Each leg of our gantry robot has a boxed head, and I need the piece that closes the box from below and ties its two side plates to the leg. Four a year.

Datum: leg axis, x outward, z = 0 at the underside of the head. The leg is a 6061-T6 tube, 70 outside. The side plates stand on z = 0 from y = 42 to 50 on both sides. Each has M4 threads 10 deep in its lower edge, at x = 0 and 32, y = ±46. The front plate's outer face is at x = 48.

Behind, at 135° either way, link ends swing about pins 72 from the axis and 20 above the datum, and sweep a radius of 27.6 about them.

The piece itself only carries the plates and takes knocks. The leg, however, sees 126 MPa in bending right here. It yields at 240, but at 96 where it has been welded.

The leg's stress rules out a weld: 126 MPa against 96. So this is a flat ring bonded to the tube, with a bore of 70.4 that leaves 0.2 all round for epoxy.

It is 12 thick, laser-cut from 6061-T6, with the screw holes drilled in a jig. Four 4.5 holes match the side plates' threads, and an M4x20 screw reaches 8 into them. Front and sides stand 4 proud of the plates, so the ring takes the knocks.

Behind, the link ends decide the outline. At the datum height their sweep comes to 72 − √(27.6² − 20²) = 53 from the leg axis. The slanted rear edges, with their rounded ends, reach 51 at most towards the links. That is 21 in from the pins and 20 below them, so the nearest gap is √(21² + 20²) − 27.6 = 1.4. The corners there are rounded to 30. At its narrowest, straight behind the leg, the ring is still 12.8 wide.

The part in build123d (millimetres):

```python
"""Head ring. Here z = 0 is its underside; fitted, its upper face (z = 12) lies on the datum, against the underside of the head."""

from build123d import *

PZ = (0, 0, 1)
BOTH = (1, -1)
CLEAR = {3: 3.4, 4: 4.5, 5: 5.5, 6: 6.6, 8: 9, 10: 11}


def level(points, z):
    return [(p[0], p[1], z) for p in points]


LEG_D = 70
COLLAR_R = 42
LEG_HOLE = LEG_D + 0.4  # 0.2 all round for epoxy
SIDE_T = 8
FRONT_T = 6
RING_T = 12
HEAD_X = COLLAR_R + FRONT_T
HEAD_Y = COLLAR_R + SIDE_T
RING_PROUD, RING_SCREWS = 4, [(x, s * (COLLAR_R + SIDE_T / 2)) for x in (0, 32) for s in BOTH]


def facing(point, normal):
    return Plane(origin=point, z_dir=normal).location


def holes(d, depth, normal, points):
    """Holes into the face that looks along normal."""
    with Locations(*[facing(p, normal) for p in points]):
        Cylinder(d / 2, depth, align=(Align.CENTER, Align.CENTER, Align.MAX), mode=Mode.SUBTRACT)


def outline(points, radius=0):
    """A polygon; a third number rounds that corner, radius the others."""
    with BuildSketch() as sketch:
        with BuildLine():
            Polyline(*[p[:2] for p in points], close=True)
        make_face()
        for p in points:
            if r := p[2] if len(p) > 2 else radius:
                fillet(sketch.vertices().sort_by_distance((*p[:2], 0))[0], r)
    return sketch.sketch


def mirrored(half):
    """A whole outline from its half on +y."""
    return [*half, *[(p[0], -p[1], *p[2:]) for p in reversed(half) if p[1]]]


def prism(sketch, start, end, plane=Plane.XY, mode=Mode.ADD):
    extrude(plane.offset(start) * sketch, end - start, dir=plane.z_dir, mode=mode)


with BuildPart() as part:
    prism(outline(mirrored([(HEAD_X + RING_PROUD, HEAD_Y + RING_PROUD, 3), (-19, HEAD_Y + RING_PROUD, 30), (-48, 22, 30)])), 0, RING_T)
    holes(LEG_HOLE, RING_T, PZ, [(0, 0, RING_T)])
    holes(CLEAR[4], RING_T, PZ, level(RING_SCREWS, RING_T))

result = part.part
```
